A robot's camera head turns on this plate, which closes the top of its torso frame. From the pan axis, it carries a crossed roller bearing, 95 mm outside, whose outer ring takes eight M4 screws on an 83 mm circle and whose inner parts need 72 mm clear, and from below a gear motor with a 13 mm pilot and M4 threads on a 48 × 30 mm pattern centred 11 mm from its shaft, which stands 71.25 mm from the axis. Two wall flanges hold the plate from below with M4 at (±83, ±85); a neck is screwed down from above at (±50, ±106), and a slip-ring bridge hangs at (±57, 0), both with M4. The flat ceiling above is 217 × 268 mm. A knock on the head brings 32 N m, and 100 plates are needed a year.

What matters is the gear mesh. The plate is laser cut from 6061 and drilled in a jig, but the 95 mm bearing seat and the 13 mm motor pilot are bored in one set-up, so that machining, not assembly, sets the 71.25 mm between them.

Threads decide the thickness. At 8 mm, a 2 mm recess centres the bearing and leaves 6 mm for its M4 screws; the M4 holes for walls, neck and bridge are tapped through all 8 mm, while the motor's screws pass through 4.5 mm holes. Strength follows: 32 N m puts 193 N on each wall, and 41 mm of lever to the bearing gives 8 N m, under 5 MPa across the plate.

The outline, 196 × 232 mm with 12 mm corners, reaches just past the wall and neck screws and stays inside the ceiling. The motor sits at 61.6° from the x axis. A 72 mm hole leaves the centre free for the slip ring and its leads.

CAD program (build123d, mm):

```python
"""Pan plate."""

import math
from build123d import *

NECK_SCREW = (50, 106)
RING_D = 95
RING_OUTER_R = 41.5
RING_CLEAR_D = 72
RING_RECESS, MOTOR_PILOT = 2, 13  # both H7 and bored in one set-up: they set the mesh
MODULE = 1.5
GEAR_TEETH = 76
PINION_TEETH = 19
MESH = MODULE * (GEAR_TEETH + PINION_TEETH) / 2
MOTOR_HOLES = [(x, y) for x in (-35, 13) for y in (-15, 15)]
PAN_MESH_ANGLE = 13 * 360 / GEAR_TEETH  # the pan pinion faces the thirteenth tooth
PAN_PINION = (MESH * math.cos(math.radians(PAN_MESH_ANGLE)), MESH * math.sin(math.radians(PAN_MESH_ANGLE)))
PAN_T = 8
PAN_PLATE = (196, 232, 12)
PAN_SCREW = (83, 85)
SLIP_SCREW_X = 57
CLEAR = {3: 3.4, 4: 4.5, 5: 5.5, 6: 6.6, 8: 9}  # ISO 273 medium
CUT = Mode.SUBTRACT


def four(x, y):
    return [(x, -y), (-x, -y), (x, y), (-x, y)]


def both(x, y):
    return [(x, y), (-x, y)]


def around(radius, count, start=0):
    return [(radius * math.cos(a), radius * math.sin(a)) for a in (math.radians(start + 360 * k / count) for k in range(count))]


def shifted(points, at, angle=0):
    return [tuple(Vector(*p).rotate(Axis.Z, angle) + Vector(*at))[:2] for p in points]


def ring_holes(radius):
    return around(radius, 8, 22.5)


def discs(points, d, plane=0):
    """Circles on a plane, or at a height."""
    with BuildSketch(plane if isinstance(plane, Plane) else Plane.XY.offset(plane)) as sketch:
        with Locations(*points):
            Circle(d / 2)
    return sketch.sketch


def disc(d, plane=0):
    return discs([(0, 0)], d, plane)


def pads(points, width, length, radius, plane=0):
    """Rounded rectangles on a plane, or at a height."""
    with BuildSketch(plane if isinstance(plane, Plane) else Plane.XY.offset(plane)) as sketch:
        with Locations(*points):
            RectangleRounded(width, length, radius)
    return sketch.sketch


def pad(width, length, radius, plane=0):
    return pads([(0, 0)], width, length, radius, plane)


def slewing_holes(centre, pinion, motor_angle):
    """Points and diameters that a plate needs for one bearing and its gear motor."""
    return [([centre], RING_CLEAR_D), (shifted(ring_holes(RING_OUTER_R), centre), 4), (shifted(MOTOR_HOLES, pinion, motor_angle), CLEAR[4])]


def pan_plate_blank():
    with BuildPart() as plate:
        extrude(pad(*PAN_PLATE), PAN_T)
        for points, d in [*slewing_holes((0, 0), PAN_PINION, PAN_MESH_ANGLE - 90), (four(*PAN_SCREW) + four(*NECK_SCREW) + both(SLIP_SCREW_X, 0), 4)]:
            extrude(discs(points, d), PAN_T, mode=CUT)
    return plate.part


with BuildPart() as plate:
    add(pan_plate_blank())
    extrude(disc(RING_D, PAN_T), -RING_RECESS, mode=CUT)
    extrude(discs([PAN_PINION], MOTOR_PILOT), PAN_T, mode=CUT)

result = plate.part
```
